I need the piece that joins a gearmotor to a small screw-drive housing and sets the screw's end play to 0.02 mm, whatever the stack's tolerances. Each hand has five, so 1,000 a year.

Depths are from the housing's rear face. The housing has an M12.5 x 0.5 thread 3.8 mm deep, then a 12 mm bore. The screw's turning flange, 9.5 mm across, has its rear face at 4.5 mm. In front of your piece sits a bronze bush: sleeve 5.52 x 2.5 mm, flange 7 x 0.5 mm. The gearmotor has a 10 mm face, an M6 x 0.5 nose 2.5 mm long and a shaft 4.6 mm long, whose tip must end 3.1 mm deep to drive the screw's 4 mm tail.

In one drive of the five the bush is left out, and a bearing washer, 12 mm outside and 6.2 mm inside, stands on your front face at 4.0 mm. It pushes outward with up to 1,100 N.

Both threads and the bush's seat must run true, so this is a turned part, in 7075-T6 for its threads.

I use the housing's fine thread as the adjuster. Run in until the screw binds and turned back 15 degrees, the ring moves 0.5 x 15 / 360 = 0.02 mm, and threadlocker keeps it there. The shaft's reach puts the motor's face 1.5 mm outside the housing, and the bush's flange puts the front face 4.0 mm inside, so the ring is 5.5 mm long. The part outside has two flats, 11 mm across, for a spanner.

A nose of 11.85 mm, 1 mm long, leads into the 12 mm bore. About 2.6 mm of thread is engaged: 1,100 N over π x 12 x 2.6 / 2 = 49 mm² is 22 MPa in shear. One 5.5 mm bore goes right through. It seats the bush in front and is the tapping size for the M6 x 0.5 behind, 3 mm deep for the 2.5 mm nose.

The part in CadQuery (millimetres):

```python
"""Motor ring. The gearhead is tightened on its lower face. Its fine thread sets the screw's end play, and threadlocker keeps it set. Z = 0 is the lower face, 1.5 mm outside the housing's rear face, and Z points into the housing."""

import cadquery as cq

LEAD_IN = 0.3
BUSH_LEAD_IN = 0.15
TAP_LEAD_IN = 0.1
BUSH_L = 2.5
RING_D, RING_L, RING_NOSE_D, RING_NOSE_L, RING_AF, RING_FLATS_L = 12.5, 5.5, 11.85, 1, 11, 1.5  # M12.5 x 0.5 outside, for the housing's thread
NOSE_D = 6
SHAFT_BUSH_D = 5.5

shoulder = RING_L - RING_NOSE_L
ring = (
    cq.Workplane("XZ")
    .polyline([
        (NOSE_D / 2 + TAP_LEAD_IN, 0),
        (RING_D / 2, 0),
        (RING_D / 2, shoulder - LEAD_IN),
        (RING_NOSE_D / 2, shoulder),
        (RING_NOSE_D / 2, RING_L),
        (SHAFT_BUSH_D / 2 + BUSH_LEAD_IN, RING_L),
        (SHAFT_BUSH_D / 2, RING_L - BUSH_LEAD_IN),
        (SHAFT_BUSH_D / 2, RING_L - BUSH_L),
        (NOSE_D / 2, RING_L - BUSH_L),
        (NOSE_D / 2, TAP_LEAD_IN),
    ])
    .close()
    .revolve(360, (0, 0), (0, 1))
)
flats = (
    cq.Workplane("XY")
    .pushPoints([(0, side * (RING_AF + RING_D) / 2) for side in (-1, 1)])
    .rect(2 * RING_D, RING_D)
    .extrude(RING_FLATS_L)
)

result = ring.cut(flats)
```
